We need the frame that stiffens a top-hinged cabinet door and takes its hinge and gas springs. Measure from the door's centre; y = 0 is the cabinet's front face, positive to the rear.

The smoked pane, 717 x 397 x 5 mm, is bonded to your front. The doorway is 701 x 360 mm, on the same centre. A hinge leaf 600 mm long is welded to your rear face at y = -3, between 183.5 and 196 mm above centre. A lock tongue's plate, 28 x 14 mm, is welded to the same face, 31.5 mm right of centre and 189.5 mm below it.

Two gas springs of 40 N push on ball studs with M6 shanks. The ball centres lie at x = ±324.5, y = 15, 112.5 mm above centre. Each stud's seat is 9 mm outboard of its ball. The door opens 85°. Leave a clear view of at least 650 x 330 mm. Acid vapour is possible. 100 a year.

The hinge leaf and the tongue are welded on, so I use mild steel, 1.5 mm DC01, laser-cut, folded and painted black against the vapour.

The ring measures 715 x 395 mm outside, 1 mm inside the pane's edge all round, so the pane hides it. The opening is 673 x 353 mm. That leaves a band 21 mm wide, enough for the hinge leaf above and the tongue's plate below, and it keeps the view.

The springs need seats at right angles to the pane. Two lugs 26 mm wide are folded to the rear at x = ±333.5, just inside the band, and pass through the doorway. They reach y = 24, which is 9 mm past the centre of the stud's 6.5 mm hole.

The ball stands 9.75 mm from the lug's mid-thickness. If all 40 N bent the lug flat, the stress at the hole would be 40 x 9.75 / (19.5 x 1.5² / 6) = 53 MPa, well within mild steel.

CAD program (CadQuery, mm):

```python
"""Door frame. Its z = 0 lies 408.5 mm below the door's centre; x and y are the brief's."""

import cadquery as cq

WINDOW_R = 8
DOOR_Z, DOOR_W, DOOR_H = 408.5, 717, 397
DOOR_GAP, DOOR_FRAME_T, DOOR_FRAME_W = 3, 1.5, 22
STRUT_TOP = (15, 521)  # y and z of the gas springs' balls
STRUT_FACE = DOOR_W / 2 - DOOR_FRAME_W - 2 * DOOR_FRAME_T  # the ball studs' seats, from the door's middle

face_y, lug = -DOOR_GAP - DOOR_FRAME_T, 13
reach = STRUT_TOP[0] + 9

window = (
    cq.Workplane("XZ", origin=(0, face_y, DOOR_Z))
    .rect(DOOR_W - 2 * DOOR_FRAME_W, DOOR_H - 2 * DOOR_FRAME_W)
    .extrude(-DOOR_FRAME_T)
    .edges("|Y")
    .fillet(WINDOW_R)
)
frame = (
    cq.Workplane("XZ", origin=(0, face_y, DOOR_Z))
    .rect(DOOR_W - 2, DOOR_H - 2)
    .extrude(-DOOR_FRAME_T)
    .edges("|Y")
    .fillet(WINDOW_R - 1)
    .cut(window)
)

# A bent lug for the gas spring's stud, with an inside radius of one sheet thickness
bend_x, bend_y = STRUT_FACE + 2 * DOOR_FRAME_T, face_y + 2 * DOOR_FRAME_T
strut_lug = (
    cq.Workplane("XY", origin=(0, 0, STRUT_TOP[1] - lug))
    .moveTo(STRUT_FACE + 10, face_y)
    .lineTo(bend_x, face_y)
    .tangentArcPoint((STRUT_FACE, bend_y), relative=False)
    .lineTo(STRUT_FACE, reach)
    .lineTo(STRUT_FACE + DOOR_FRAME_T, reach)
    .lineTo(STRUT_FACE + DOOR_FRAME_T, bend_y)
    .tangentArcPoint((bend_x, face_y + DOOR_FRAME_T), relative=False)
    .lineTo(STRUT_FACE + 10, face_y + DOOR_FRAME_T)
    .close()
    .extrude(2 * lug)
)
stud_hole = cq.Workplane("YZ").center(*STRUT_TOP).circle(6.5 / 2).extrude(STRUT_FACE + 10)
strut_lug = strut_lug.cut(stud_hole)

result = frame.union(strut_lug).union(strut_lug.mirror("YZ"))
```
